A socket housing bolts under a steel switch box, and the joint must keep out dust and rain. 3,000 a year.

Datum: the box's left wall (x) and back (depth), in mm.
- Housing flange: x 51 to 221, depth 3 to 103, corner radius 12. The housing is open on top, so this face is only a rim 3.5 wide, with bosses round the collars.
- Metal collars hold the faces 2 apart when bolted. They are 11 in diameter, at x 76.5 and 208, each at depth 12 and 62.
- Wires pass a 62 opening at x 116, depth 42.
- An 8 rod slides through at x 192, depth 20.3, and must not rub.
- The box floor is 1.5 sheet and coated, so the seal must follow small waves without bowing it. It is flat to x 219.5 and back to depth 4.5, then bends up with an outside radius of 3.

The collars fix the gap, so the thickness decides the squeeze. 3 mm foam in a 2 mm gap is pressed by a third: enough to follow a wavy sheet, and soft enough not to bow it between bolts. Solid rubber squeezed as far would push the 1.5 mm floor away.

I use EPDM sponge, which stands weather, and cover the whole housing instead of cutting a narrow ring, which would be limp to handle. Only the foam on the 3.5 mm rim and the bosses is pressed. The rim seals in one loop round the wires, the rod and all four bolts; the foam over the hollow seals nothing.

Along the back and the right, the rim's outer 1.5 mm lies under the floor's bend, where the gap grows to 2.4 mm and the foam is pressed by only a fifth. Behind the rear collars that leaves a strip 1.75 mm wide pressed by the full third.

The holes give each neighbour room: 64 mm at the opening, 10 mm for the rod and 11.5 mm over the collars, which also locate the gasket during assembly. The narrowest web, behind the rear collars, is 3.25 mm, still wide enough to cut and handle.

A steel-rule die cuts the outline and all six holes in one stroke, at little tooling cost.

CAD program (OpenSCAD, mm):

```openscad
// Flange gasket, drawn unsqueezed. x runs from the box's left wall, and y is
// minus the depth from its back. The top, z = SPONGE_T, meets the box floor.

$fn = 96;

OUTLET = [116, -42];
OUTLET_D = 62;
BOLTS = [for (x = [76.5, 208], y = [-62, -12]) [x, y]];
AXIS_DEPTH = 39;
ROTOR_TURN = 60;
ROD_X = 192;
ROD_D = 8;
ROD_CRANK = 20;
ROD_OFF = 180 - ROTOR_TURN / 2;
SOCKET = [134, -53];
HOUSING_X = [51, 221];
HOUSING_W = 100;
HOUSING_R = 12;
SPONGE_T = 3;
eps = 0.01;

function polar(r, angle) = [r * cos(angle), r * sin(angle)];

ROD_AT = polar(ROD_CRANK, ROD_OFF);
ROD_U = (ROD_AT.x - ROD_CRANK) / 2;
ROD_Y = -AXIS_DEPTH - ROD_U;

// A rectangle with rounded corners.
module rect(x0, x1, y0, y1, r) {
    translate([x0 + r, y0 + r])
        offset(r = r)
            square([x1 - x0 - 2 * r, y1 - y0 - 2 * r]);
}

module holes(places, d) {
    for (place = places)
        translate([place.x, place.y, -eps])
            cylinder(d = d, h = SPONGE_T + 2 * eps);
}

module housing_outline() {
    half = HOUSING_W / 2;
    rect(HOUSING_X[0], HOUSING_X[1], SOCKET.y - half, SOCKET.y + half, HOUSING_R);
}

// EPDM sponge
difference() {
    linear_extrude(SPONGE_T) housing_outline();
    holes([OUTLET], OUTLET_D + 2);
    holes([[ROD_X, ROD_Y]], ROD_D + 2);
    holes(BOLTS, 11.5);
}
```
